- Job: close one side of the yoke round an inverted pan servo, and support the free end of a tilting camera platform.
- Positions: x forward from the pan axis, heights from the host, y outward from the joint plane.
- Platform's ear: 2 mm thick, inner face at y 17.3, with a 4.3 mm hole on the tilt axis (x 28.2, height 41). It is sprung on sideways and presses with up to 5.7 N across the axis. The platform's foot turns inside the arm and reaches y 13.6.
- Tilt servo: its end turns at y 13.5. Its lead, with a 7.8 × 2.6 mm socket, must leave through this side.
- Pan servo: centred at x 5.35, up to 23.1 mm long, 11.5 to 12.5 mm wide; tabs to 32.2 mm, heights 17 to 19.5.
- Opposite half: 3.4 mm spigots, 1.5 mm long, at x −9.15 and 19.85, height 21.4. Screws of 2 × 14 mm with 3.8 mm heads enter from this side and must reach 6.6 mm past the joint.
- Yearly need: 100,000.

The ear's load is small enough for a plain pin moulded on the arm. At 4 mm diameter, with 5.7 N acting 1.25 mm from its shoulder, it bends at 5.7 × 1.25 / 6.3 = 1.1 MPa. The shoulder leaves the ear 0.4 mm of end play, and a chamfer on the pin's tip helps the ear over it.

The arm's inner face stands at y 14.1, 0.6 mm clear of the tilt servo and 0.5 mm clear of the platform's foot. A window 9.6 mm high lets the lead's socket through.

The screw heads seat 7.4 mm from the joint, so 6.6 mm of each screw passes it. The spigots' sockets are 3.5 mm wide. Closed, they would leave a web of only 0.1 mm above the tab slots, so they open into them.

Ribs in those slots crush to suit each servo's width, which PA6 allows without cracking. Injection moulding suits the volume, and since pin, window and bores all lie along y, two plates form the piece.

The part in build123d (millimetres):

```python
"""Pin half. x runs forward from the pan axis and y up from the host; the joint plane is z = 0.
It is built outward along +z and mirrored at the end, so that the brief's outward y is -z in the finished part."""

from math import cos, radians, sin, tan
from build123d import *

DRAFT = 0.5
SLOPE = tan(radians(DRAFT))
LEAD_IN = 0.3
MARK = 0.1  # the step that an ejector leaves on a face
SERVO_L = 22.5
SERVO_W = 11.8
SHAFT_TO_END = 5.9
SERVO_MID = SERVO_L / 2 - SHAFT_TO_END
TAB_Z = 16
SERVO_H = 30.9
TAB_SPAN = 31.8
TAB_T = 2.5
TAB_PITCH = 27.8
TAB_CORNER = 0.6
HORN_FLOOR = 0.7
HORN_RECESS = 0.9
HORN_REACH = SERVO_H + HORN_FLOOR + HORN_RECESS  # servo's bottom to the horn's outer face
SCREW_CLEAR = 2.2
BASE_T = 3
PAN_SERVO_Z = BASE_T + HORN_REACH
CRADLE_L, CRADLE_HALF, CRADLE_BOTTOM, CRADLE_TOP, CRADLE_CORNER = 35, 10, 15.3, 24.6, 2
CRADLE_REAR, CRADLE_FRONT = SERVO_MID - CRADLE_L / 2, SERVO_MID + CRADLE_L / 2
CRADLE_WALL, CRADLE_EDGE, BEVEL_L, BEVEL_H, FRONT_BEVEL = 1.8, 0.8, 2.8, 1.4, 0.8
WELL_L, WELL_W, TAB_SLOT_L, TAB_SLOT_H = 23.3, 12.7, 32.5, 2.9  # for SG90 bodies to 23.1 x 12.5 and tabs to 32.2
TAB_SLOT_W = 13.2  # wider than the well, so that a crushed rib has room to spread
TAB_SLOT_Z = PAN_SERVO_Z - TAB_Z + SERVO_W / 2 * SLOPE - TAB_SLOT_H / 2  # the slots' roofs rest on the tabs
CRUSH = 0.15  # of each rib on a servo 11.8 wide: they reach one of 11.5, and one of 12.5 flattens them further
CRUSH_PITCH, CRUSH_L, CRUSH_FOOT, CRUSH_CREST = 24, 0.6, 0.6, 0.2  # slender, so that the yoke screws shut the seam on the widest servo
TAPER_START, TAPER_RADII = 1, (0.2, 0.6)
SPIGOT_D, SPIGOT_H, SPIGOT_PLAY, SOCKET_MOUTH = 3.4, 1.5, 0.1, 2.2
LEDGE_Z, CREASE_Z, LEDGE_ROOT, LEDGE_FRONT = 22.4, 26.7, 0.5, CRADLE_FRONT + 0.3
PIN_ARM_OUT = 16.3
PIN_ARM_T = 2.2
ARM_EDGE = 0.3
TILT_X, TILT_Z = 28.2, 41  # the tilt servo's lower tab passes the pan servo by 1.1, and by 0.5 if both are of the largest size
TIP_R, NECK_R = 4.9, 1.8
ARM_TOP_ANGLE, ARM_BACK_ANGLE, KNEE_X, KNEE_R = 6.5, 36.5, 14, 3
WINDOW_FRONT, WINDOW_KNEE, WINDOW_BOTTOM, WINDOW_TOP, WINDOW_R = 18, 13.5, 27.4, 37, 1.2
GUSSET_PITCH, GUSSET_T, GUSSET_H = 14.2, 1.4, 2.8
YOKE_SCREW_PITCH, YOKE_SCREW_Z, YOKE_SCREW_SEAT, YOKE_SCREW_BORE = 29, 21.4, 7.4, 4.3
PIVOT_D = 4
PIVOT_H = 2.7
SHOULDER_D = 6.6
SHOULDER_H = 0.6
ARM_EJECTOR_D = 3.2
ARM_EJECTORS = [(20.7, 36.3), (12.5, 40)]
UP = (Align.CENTER, Align.CENTER, Align.MIN)


def level(z):
    return Plane.XY.offset(z)


def across(y):
    """A sketch plane (x, z) at y, facing -y."""
    return Plane.XZ.offset(-y)


def corners(sketch, *spots):
    """The corners of a sketch that lie nearest to these spots."""
    return [sketch.vertices().sort_by_distance((*spot, 0))[0] for spot in spots]


def yoke_outline():
    """Ledge and arm as seen from the side."""
    top = radians(ARM_TOP_ANGLE)
    touch = (TILT_X - TIP_R * sin(top), TILT_Z + TIP_R * cos(top))
    knee = (KNEE_X, touch[1] - (touch[0] - KNEE_X) * tan(top))
    heel = (CRADLE_REAR, knee[1] - (KNEE_X - CRADLE_REAR) * tan(radians(ARM_BACK_ANGLE)))
    rear, front = (CRADLE_REAR, CRADLE_BOTTOM), (LEDGE_FRONT, CRADLE_BOTTOM)
    neck, chin = (LEDGE_FRONT, TILT_Z - TIP_R), (TILT_X, TILT_Z - TIP_R)
    with BuildSketch() as outline:
        with BuildLine():
            Polyline(touch, knee, heel, rear, front, neck, chin)
            ThreePointArc(chin, (TILT_X + TIP_R, TILT_Z), touch)
        make_face()
        fillet(corners(outline, neck), NECK_R)
        fillet(corners(outline, knee), KNEE_R)
    return outline.sketch


def yoke_trough(out, thick, margin=3):
    """The room above the cradle and inside the arm, with the bevels on the cradle's two ends."""
    inner, fall = out - thick, BEVEL_H / BEVEL_L
    crease = CREASE_Z + thick * tan(radians(22.5))
    rear, front, high = CRADLE_REAR - margin, TILT_X + TIP_R + margin, TILT_Z + TIP_R + margin
    low = CRADLE_TOP - BEVEL_H - fall
    with BuildPart() as trough:
        with BuildSketch():
            Polygon((rear, low), (CRADLE_REAR - 1, low), (CRADLE_REAR + BEVEL_L, CRADLE_TOP), (LEDGE_FRONT - FRONT_BEVEL, CRADLE_TOP),
                    (LEDGE_FRONT + 1, CRADLE_TOP - FRONT_BEVEL - 1), (front, CRADLE_TOP - FRONT_BEVEL - 1), (front, high), (rear, high), align=None)
        extrude(amount=out, taper=DRAFT)
        with BuildSketch(Plane.YZ):
            Polygon((crease - inner, 0), (high + 1, 0), (high + 1, inner), (crease, inner), align=None)
        extrude(amount=2 * front, both=True, mode=Mode.INTERSECT)
    return trough.part


def crush_ribs():
    """Ribs in the tab slots. They centre the servo by its solid tabs and hold it without play, so that its hollow case isn't squeezed."""
    floor, side = TAB_SLOT_W / 2, SERVO_W / 2
    crest, foot = CRUSH_CREST / 2, CRUSH_FOOT / 2

    def radius(z):
        return TAPER_RADII[0] + (TAPER_RADII[1] - TAPER_RADII[0]) * (z - TAPER_START) / (floor - TAPER_START)
    end = TAB_SPAN / 2 - CRUSH + radius(side - TAB_CORNER)
    under = PAN_SERVO_Z - TAB_Z - TAB_T + CRUSH - radius(side)
    with BuildPart() as ribs:
        # ridges against the tabs' sides
        with BuildSketch(across(TAB_SLOT_Z)):
            with Locations(*[(SERVO_MID + way * CRUSH_PITCH / 2, 0) for way in (-1, 1)]):
                Polygon((-foot, floor), (-crest, side - CRUSH), (crest, side - CRUSH), (foot, floor), align=None)
        extrude(amount=CRUSH_L / 2, both=True)
        # tapered half rounds against their ends and from below
        for way in (-1, 1):
            with Locations((SERVO_MID + way * end, TAB_SLOT_Z, TAPER_START), (SERVO_MID + way * TAB_PITCH / 2, under, TAPER_START)):
                Cone(*TAPER_RADII, floor - TAPER_START, align=UP)
    return ribs.part


def servo_room():
    """The servo's well through the cradle, the ribbed slots for its tabs, and the coring of the side wall."""
    middle, high = (SERVO_MID, (CRADLE_BOTTOM + CRADLE_TOP) / 2), CRADLE_TOP - CRADLE_BOTTOM
    with BuildPart() as room:
        with BuildSketch():
            with Locations(middle):
                Rectangle(WELL_L, high + 2)
        extrude(amount=WELL_W / 2, taper=DRAFT)
        with BuildSketch():
            with Locations((SERVO_MID, TAB_SLOT_Z)):
                Rectangle(TAB_SLOT_L, TAB_SLOT_H)
        extrude(amount=TAB_SLOT_W / 2, taper=DRAFT)
        # lead-ins for the servo's ends, and for its tabs along the lower lip
        with BuildSketch():
            with Locations(middle):
                Rectangle(WELL_L + 2 * LEAD_IN, high + 2)
        extrude(amount=2 * LEAD_IN, taper=45)
        with BuildSketch():
            with Locations((SERVO_MID, TAB_SLOT_Z - LEAD_IN)):
                Rectangle(TAB_SLOT_L + 2 * LEAD_IN, TAB_SLOT_H)
        extrude(amount=2 * LEAD_IN, taper=45)
        with BuildSketch(level(WELL_W / 2)):
            with Locations(middle):
                RectangleRounded(SERVO_L - 1, high - 2 * CRADLE_WALL, 0.8)
        extrude(amount=CRADLE_HALF - CRADLE_WALL - WELL_W / 2, taper=2 * DRAFT)
        add(crush_ribs(), mode=Mode.SUBTRACT)
    return room.part


def yoke_screw_spots(z=0.0):
    return [(SERVO_MID + way * YOKE_SCREW_PITCH / 2, YOKE_SCREW_Z, z) for way in (-1, 1)]


def cradle():
    """Half of the box round the pan servo, up to the ledge."""
    with BuildPart() as box:
        with BuildSketch() as side:
            with Locations((SERVO_MID, CRADLE_BOTTOM)):
                Rectangle(CRADLE_L, LEDGE_Z + 0.5 - CRADLE_BOTTOM, align=(Align.CENTER, Align.MIN))
            fillet(side.vertices().group_by(Axis.Y)[0], CRADLE_CORNER)
        extrude(amount=CRADLE_HALF, taper=DRAFT)
        fillet(box.edges().group_by(Axis.Z)[-1].filter_by_position(Axis.Y, 0, LEDGE_Z), CRADLE_EDGE)
    return box.part


def yoke_half(out, thick):
    """What both halves share: half the cradle, the ledge with its gussets, and the windowed arm."""
    ledge = out - (CREASE_Z - LEDGE_Z)

    def on_outer_side(edge):
        """The edges round the arm's outer face and its window, and down the ends of the slope."""
        ends = [edge @ 0, edge @ 1]
        crease = all(abs(end.Y - CREASE_Z) < 0.01 for end in ends)
        return not crease and all(abs(end.Z - min(out, out + end.Y - CREASE_Z)) < 0.01 for end in ends)
    with BuildPart() as half:
        with BuildSketch():
            add(yoke_outline())
        extrude(amount=out, taper=DRAFT)
        # the ledge stands out over the cradle and rises at 45 degrees to the arm
        with BuildSketch(Plane.YZ):
            Polygon((0, 0), (LEDGE_Z, 0), (LEDGE_Z, ledge), (CREASE_Z + 1, out + 1), (0, out + 1), align=None)
        extrude(amount=2 * TILT_X, both=True, mode=Mode.SUBTRACT)
        add(cradle())
        add(yoke_trough(out, thick), mode=Mode.SUBTRACT)
        with BuildSketch(level(out)) as window:
            tip = WINDOW_KNEE - (WINDOW_TOP - WINDOW_BOTTOM) / tan(radians(ARM_BACK_ANGLE))
            Polygon((tip, WINDOW_BOTTOM), (WINDOW_FRONT, WINDOW_BOTTOM), (WINDOW_FRONT, WINDOW_TOP), (WINDOW_KNEE, WINDOW_TOP), align=None)
            fillet(window.vertices(), WINDOW_R)
        extrude(amount=-thick - 1, mode=Mode.SUBTRACT)
        fillet(half.edges().filter_by_position(Axis.Z, ledge + 0.1, out + 0.1).filter_by(on_outer_side), ARM_EDGE)
        with Locations(*[(x, y, out - thick) for x, y in ARM_EJECTORS]):
            Cylinder(ARM_EJECTOR_D / 2, MARK, align=UP, mode=Mode.SUBTRACT)
        with BuildSketch(*[Plane.YZ.offset(SERVO_MID + way * GUSSET_PITCH / 2) for way in (-1, 1)]):
            Polygon((LEDGE_Z - GUSSET_H, CRADLE_HALF), (LEDGE_Z, CRADLE_HALF), (LEDGE_Z, ledge), align=None)
        extrude(amount=GUSSET_T / 2, both=True)
        # blend under the ledge
        with BuildSketch(Plane.YZ.offset(SERVO_MID)):
            with Locations((LEDGE_Z - LEDGE_ROOT, CRADLE_HALF + LEDGE_ROOT)):
                Rectangle(LEDGE_ROOT, LEDGE_ROOT, align=(Align.MIN, Align.MAX))
                Circle(LEDGE_ROOT, mode=Mode.SUBTRACT)
        extrude(amount=YOKE_SCREW_PITCH / 2 + 1, both=True)
        add(servo_room(), mode=Mode.SUBTRACT)
    return half.part


def yoke_screw_holes():
    """The screws' clearance holes, and the spigots' sockets, which open into the tab slots so that no thin web is left."""
    socket = (SPIGOT_D + SPIGOT_PLAY) / 2
    with BuildPart() as holes:
        with BuildSketch():
            with Locations(*yoke_screw_spots()):
                Circle(socket)
                Rectangle(SOCKET_MOUTH, YOKE_SCREW_Z - TAB_SLOT_Z, align=(Align.CENTER, Align.MAX))
        extrude(amount=SPIGOT_H + LEAD_IN)
        with Locations(*yoke_screw_spots()):
            Cone(SCREW_CLEAR / 2 + YOKE_SCREW_SEAT * SLOPE, SCREW_CLEAR / 2, YOKE_SCREW_SEAT, align=UP)
            Cone(socket + LEAD_IN, socket - LEAD_IN, 2 * LEAD_IN, align=UP)
    return holes.part


with BuildPart() as half:
    add(yoke_half(PIN_ARM_OUT, PIN_ARM_T))
    # shouldered pin on which the platform's ear turns
    with Locations((TILT_X, TILT_Z, PIN_ARM_OUT)):
        Cylinder(SHOULDER_D / 2, SHOULDER_H, align=UP)
        Cylinder(PIVOT_D / 2, PIVOT_H, align=UP)
    chamfer(half.edges().group_by(Axis.Z)[-1], LEAD_IN)
    add(yoke_screw_holes(), mode=Mode.SUBTRACT)
    with Locations(*yoke_screw_spots(YOKE_SCREW_SEAT)):
        flare = PIN_ARM_OUT * SLOPE
        Cone(YOKE_SCREW_BORE / 2, YOKE_SCREW_BORE / 2 + flare, PIN_ARM_OUT, align=UP, mode=Mode.SUBTRACT)
    mirror(about=Plane.XY, mode=Mode.REPLACE)

result = half.part
```
